This is the upper half of a small survey aircraft's body. Positions are x from the centreline, y aft from the nose and z up from the keel, in mm.

- Closes onto the lower half along a face through both wing tubes.
- The lower half fills the corners beyond x = ±147, ahead of y = 303 and behind y = 545.
- Tubes: 10 mm diameter, across the full width at y 360, z 89 and y 505, z 83. Each wing lifts with up to 45 N.
- Root ribs at x = ±206, from y 254 to 686.
- Lid: 156 × 426 mm, from y 204 to 630. Air lifts it with about 16 N; a finger must open it.
- A 50 × 152 × 51 mm battery goes in under the lid.
- Receiver and GPS at y 417, reaching x = ±146 and z 92.
- Motor bulkhead: ellipse 78 × 55 × 6 mm, centred at z 90, rear face at y 775.
- Cooling air enters at the nose.
- Servo-lead sockets, 13 × 6.5 mm, reach in from the root ribs to x = ±198 at y 481, z 82.
- Four magnet holders for the lid, 16 × 16 × 3 mm, at x ±57, y 226 and x ±46, y 610.
- Hook-and-loop tape, up to 36 × 40 mm, goes on the back at y 670.
- 3,000 a year; lowest practical mass.

Low mass and 3,000 a year point to steam-moulded bead foam. The mould parts along the glue face, so all bays open downward and the lid's seat opens upward; a slide forms the tail.

Each tube lies in half a channel of 10.3 mm bore. Outside the central opening, about 134 mm of channel per side bears on a tube. Even if one tube takes all the lift, the mean pressure is 45 / (134 × 10) = 0.03 MPa.

The lid's opening is 158 × 428 mm, which leaves about 0.8 mm all round. A ledge carries the lid; with the draft it is 8.6 mm wide at the front and 6 mm at the rear, and it widens at four places into 16.4 mm square pockets for magnet holders. A finger hole cuts the rear edge.

The four corners are cut back 0.7 mm from the lower half. A shoulder bay with its roof at z 103 clears the receiver and GPS by at least 11 mm overhead and 4 mm sideways. Two slits, each 28 mm wide, let air into the nose. The tail has half of the bulkhead's seat, with the air duct inside it.

The model, in CadQuery:

```python
"""Upper shell."""

import math
import cadquery as cq

BODY_LENGTH, TAIL_R = 775, 4
JOINT_X, RIB_WIDTH = 211, 5  # plane in which the root ribs meet
BODY_X = JOINT_X - RIB_WIDTH
DRAFT = 2  # of the foam pieces
STATIONS = [(1 - math.cos(k * math.pi / 8)) / 2 for k in range(1, 8)]  # shares of the chord
ROOT_TOP, ROOT_BOTTOM = (99, 111, 112, 100, 86, 80, 83), (76, 70, 66, 64, 66, 71, 78)  # reflexed root section
BODY_ROWS = [  # leading point, trailing point, heights of the back and of the belly at the stations
    ((0, 0, 73), (0, 864, 94), (122, 160, 179, 169, 145, 128, 114), (41, 18, 5, 5, 21, 47, 71)),
    ((38, 10, 73), (23, 848, 94), (119, 157, 176, 166, 143, 125, 111), (44, 21, 7, 7, 23, 49, 73)),
    ((74, 43, 75), (41, 798, 91), (114, 151, 169, 161, 139, 120, 104), (53, 29, 15, 14, 29, 53, 76)),
    ((102, 101, 78), (60, 755, 88), (112, 143, 158, 150, 130, 111, 97), (62, 41, 28, 28, 39, 57, 76)),
    ((125, 160, 80), (89, 723, 85), (110, 134, 144, 135, 117, 100, 91), (69, 53, 43, 43, 51, 64, 77)),
    ((150, 207, 83), (127, 702, 83), (107, 125, 130, 119, 102, 90, 86), (73, 62, 56, 55, 60, 68, 77)),
    ((178, 238, 84), (168, 690, 82), (103, 117, 118, 107, 92, 84, 84), (75, 67, 63, 61, 64, 70, 78)),
    ((BODY_X, 254, 85), (BODY_X, 686, 82), ROOT_TOP, ROOT_BOTTOM)]
TUBE_D = 10
TUBE_PLAY = 0.3
TUBE_END_PLAY = 1
FRONT_TUBE, REAR_TUBE = (360, 89, 590.55), (505, 83, 889)  # y, z, length
SEAM = [(-80, 69), (0, 73), (130, 79), (256, 85), FRONT_TUBE[:2], (430, 88), REAR_TUBE[:2], (600, 76), (686, 82), (790, 91), (920, 97)]  # y, z of the glue face
CORNER_X, CORNER_FRONT, CORNER_REAR, CORNER_R, CORNER_GAP = 147, 303, 545, 18, 0.7  # the lower shell's four corners come up to the back
HATCH_HALF = 79
HATCH_FRONT = 203
HATCH_REAR = 631
HATCH_R = 26
LEDGE = [(330, 154), (590, 106)]  # y, z: flat ahead of the first and behind the second
LEDGE_WIDTH = 8
FINGER_D = 30
INLET_X, INLET_WIDTH, INLET_ROOF, INLET_RISE = 56, 28, 80, 2  # the slits for cooling air in the nose's seam; height at y = 0, slope
PAD_RECESS, PAD_RECESS_OFFSET, PAD_RECESS_FLOOR, PAD_RECESS_SLOPE = (36, 40), 39, {-1: 143, 1: 132.7}, -7.5
MAGNETS = [(57, 226, LEDGE[0][1]), (46, 610, LEDGE[1][1])]
HOLDER = 16
HOLDER_T = 3
NOSE_WALL = 104
NOSE_CEILING = 147
NOSE_PLAN = [(60, 84, 20), (83, 128, 60), (102, 236, 60), (102, 336, 8)]
NOSE_CEILING_PLAN = [(30, 140, 16), (38, 166, 60), (44, 236, 40), (44, 330, 8)]  # the sloping walls carry the front magnets
SHOULDER_BAY = (300, 66)
SHOULDER_Y = 417
SHOULDER_ROOF = 103
DUCT = [(590, 77, 34, 13), (700, 83, 34, 22), (BODY_LENGTH, 90, 33, 21)]  # y, z, half width, half height
LEAD_Y = 481
LEAD_Z = 82
ROOT_PLUG = (13, 6.5, 10)
GLUE_GAP = 0.2
THRUST_Z = 90
BULKHEAD, BULKHEAD_T = (78, 55), 6


def pair(shape):
    return [shape, shape.mirror("YZ")]


def outline(corners, z=0, by=0):
    """A closed wire at the height z from corners (x, y) or (x, y, radius), listed counterclockwise, moved outward."""
    spots, bends = [cq.Vector(c[0], c[1], z) for c in corners], []
    for k, corner in enumerate(corners):
        back = (spots[k - 1] - spots[k]).normalized()
        on = (spots[(k + 1) % len(spots)] - spots[k]).normalized()
        turn = on.cross(back).z
        spot = spots[k] - (back + on) * (by / turn)
        reach = 0
        if len(corner) > 2:
            radius = corner[2] + (by if turn > 0 else -by)
            reach = radius / math.tan(back.getAngle(on) / 2)
        bends.append((spot + back * reach, back * -1, spot + on * reach))
    edges = []
    for (start, heading, end), following in zip(bends, [*bends[1:], bends[0]]):
        if start != end:
            edges.append(cq.Edge.makeTangentArc(start, heading, end))
        edges.append(cq.Edge.makeLine(end, following[0]))
    return cq.Wire.assembleEdges(edges)


def doubled(half):
    """The corners of a plan that is even about x = 0, from those of its +x side, front to rear."""
    return [*half, *[(-c[0], *c[1:]) for c in half[::-1]]]


def grown(half, by):
    """Those corners, moved outward."""
    ends = {0: -by, len(half) - 1: by}
    return [(x + by, y + ends.get(k, 0), radius) for k, (x, y, radius) in enumerate(half)]


def oblong(width, length, radius, x=0, y=0):
    return [(x + i * width / 2, y + j * length / 2, radius) for i, j in ((1, -1), (1, 1), (-1, 1), (-1, -1))]


def prism(plan, narrow, wide, draft=DRAFT, true=None):
    """A drafted prism from the height narrow to the height wide, which has the plan's outline at the height true."""
    slope = math.tan(math.radians(draft))
    grow = abs(wide - (narrow if true is None else true)) * slope
    shrunk = grow - abs(wide - narrow) * slope
    return cq.Solid.makeLoft([outline(plan, wide, grow), outline(plan, narrow, shrunk)], True)


def storeys(*levels):
    """A body through plans (height, corners of the +x side)."""
    return cq.Solid.makeLoft([outline(doubled(plan), z) for z, plan in levels], True)


def ellipse(y, z, a, b):
    """An upright ellipse across the body."""
    return cq.Wire.makeEllipse(a, b, cq.Vector(0, y, z), cq.Vector(0, 1, 0), cq.Vector(1, 0, 0))


def faired(rows):
    """Rows of points, with a further row on a fair curve between each two."""
    ends = [[a * 3 - b * 3 + c for a, b, c in zip(*three)] for three in (rows[:3], rows[:-4:-1])]
    wide, out = [ends[0], *rows, ends[1]], [rows[0]]
    for four in zip(wide, wide[1:], wide[2:], wide[3:]):
        out += [[((b + c) * 9 - a - d) * (1 / 16) for a, b, c, d in zip(*four)], four[2]]
    return out


def tube_channels():
    return [cq.Solid.makeCylinder((TUBE_D + TUBE_PLAY) / 2, length + TUBE_END_PLAY,
                                  cq.Vector((length + TUBE_END_PLAY) / 2, y, z), cq.Vector(-1, 0, 0))
            for y, z, length in (FRONT_TUBE, REAR_TUBE)]


def root_plug_seat(way):
    """Room for the tails of the root plug and its socket, in the foam above them (1) or below (-1)."""
    width, height, length = ROOT_PLUG
    return prism(oblong(2 * (RIB_WIDTH + length + 2), width + 2, 1.5, JOINT_X, LEAD_Y), LEAD_Z + way * (height / 2 + 1), LEAD_Z - way * 10)


def body_skin():
    rings = []
    for side, (lead, trail, top, bottom) in [*((-1, r) for r in BODY_ROWS[:0:-1]), *((1, r) for r in BODY_ROWS)]:
        lead, trail = (cq.Vector(side * p[0], p[1], p[2]) for p in (lead, trail))
        plan = [lead + (trail - lead) * u for u in STATIONS]
        back, belly = ([cq.Vector(p.x, p.y, z) for p, z in zip(plan, heights)] for heights in (top, bottom))
        rings.append([*belly[4::-1], lead, *back, trail, *belly[:4:-1]])
    sections = [cq.Wire.assembleEdges([cq.Edge.makeSpline(ring, periodic=True, parameters=list(range(17)))])
                for ring in faired(rings)]
    behind = cq.Workplane("XY").box(500, 200, 400, centered=(True, False, True)).translate((0, BODY_LENGTH, THRUST_Z))
    return (
        cq.Workplane(obj=cq.Solid.makeLoft(sections))
        .cut(behind)
        .faces(">Y").edges().fillet(TAIL_R)
    )


def above_seam():
    return (
        cq.Workplane("YZ", origin=(-300, 0, 0))
        .spline(SEAM)
        .lineTo(SEAM[-1][0], 300)
        .lineTo(SEAM[0][0], 300)
        .close()
        .extrude(600)
    )


def corners(gap=0):
    """The four corners beside the root ribs that belong to the lower shell."""
    x, out = CORNER_X - gap, BODY_X + 20
    plans = [[(x, 170), (out, 170), (out, CORNER_FRONT + gap), (x, CORNER_FRONT + gap, CORNER_R + gap)],
             [(x, CORNER_REAR - gap, CORNER_R + gap), (out, CORNER_REAR - gap), (out, 725), (x, 725)]]
    return [half for plan in plans for half in pair(prism(plan, 140, 60, true=100))]


def bulkhead_seat():
    """The seat of the bulkhead."""
    a, b = (size / 2 + GLUE_GAP / 2 for size in BULKHEAD)
    depth = BULKHEAD_T + 1
    grow = depth * math.tan(math.radians(0.5))
    front = BODY_LENGTH - BULKHEAD_T
    return cq.Solid.makeLoft([ellipse(front, THRUST_Z, a, b), ellipse(front + depth, THRUST_Z, a + grow, b + grow)], True)


def duct():
    return cq.Solid.makeLoft([ellipse(*section) for section in DUCT])


def shoulder_bay(narrow, wide):
    return prism(oblong(*SHOULDER_BAY, 6, y=SHOULDER_Y), narrow, wide)


def hatch_plug():
    """The hatch's outline, drafted, down to the ledge."""
    plan = oblong(2 * HATCH_HALF, HATCH_REAR - HATCH_FRONT, HATCH_R, y=(HATCH_FRONT + HATCH_REAR) / 2)
    front, rear = HATCH_FRONT - 20, HATCH_REAR + 20
    ledge = (
        cq.Workplane("YZ")
        .polyline([(front, LEDGE[0][1]), *LEDGE, (rear, LEDGE[1][1]), (rear, 210), (front, 210)])
        .close()
        .extrude(100, both=True)
    )
    return cq.Workplane(obj=prism(plan, 100, 195, true=150)).intersect(ledge)


def finger_hole():
    radius, low, high = (FINGER_D - 3) / 2, 85, 196
    return cq.Solid.makeCone(radius, radius + (high - low) * math.tan(math.radians(DRAFT)), high - low,
                             cq.Vector(0, HATCH_REAR, low), cq.Vector(0, 0, 1))


def pad_recess(way):
    """The shallow seat for hook-and-loop tape ahead of the finger hole or behind it."""
    place = cq.Location(cq.Vector(0, HATCH_REAR + way * PAD_RECESS_OFFSET, PAD_RECESS_FLOOR[way]), cq.Vector(1, 0, 0), PAD_RECESS_SLOPE)
    floor = cq.Face.makeFromWires(outline(oblong(*PAD_RECESS, 4)).moved(place))
    return cq.Solid.extrudeLinear(floor, cq.Vector(0, 0, 8))


def holder_seats(way):
    """Pockets for the magnet holders, up into the hatch (1) or down into the ledge (-1)."""
    side = HOLDER + 2 * GLUE_GAP
    return [prism(oblong(side, side, 2, i * x, y), z + way * HOLDER_T, z - way) for x, y, z in MAGNETS for i in (1, -1)]


def upper_shell_pockets():
    """What is sunk into the upper shell from the glue face, and what from the back."""
    half, margin = HATCH_HALF - LEDGE_WIDTH, HOLDER / 2 + 5
    (fx, fy, _), (rx, ry, _) = MAGNETS
    mouth = [(fx - margin, HATCH_FRONT + LEDGE_WIDTH, 5), (fx - margin, fy + margin, 8), (half, fy + margin, 5),
             (half, ry - margin, 5), (rx - margin, ry - margin, 8), (rx - margin, HATCH_REAR - LEDGE_WIDTH, 5)]
    inlet = prism(oblong(INLET_WIDTH, 120, 1, y=60), 0, -12).moved(
        cq.Location(cq.Vector(INLET_X, 0, INLET_ROOF), cq.Vector(1, 0, 0), INLET_RISE))
    inner = [storeys((70, grown(NOSE_PLAN, 1.2)), (NOSE_WALL, NOSE_PLAN), (NOSE_CEILING, NOSE_CEILING_PLAN)), *pair(inlet),
             prism(doubled(mouth), 160, 65, 1, true=130), shoulder_bay(SHOULDER_ROOF, 70), duct(), *tube_channels(), *pair(root_plug_seat(1))]
    return inner, [hatch_plug(), finger_hole(), pad_recess(1), *holder_seats(-1)]


inner, outer = upper_shell_pockets()
upper = above_seam()
for corner in corners(CORNER_GAP):
    upper = upper.cut(corner)

shell = body_skin().intersect(upper)
for pocket in (bulkhead_seat(), *inner, *outer):
    shell = shell.cut(pocket)

result = shell
```
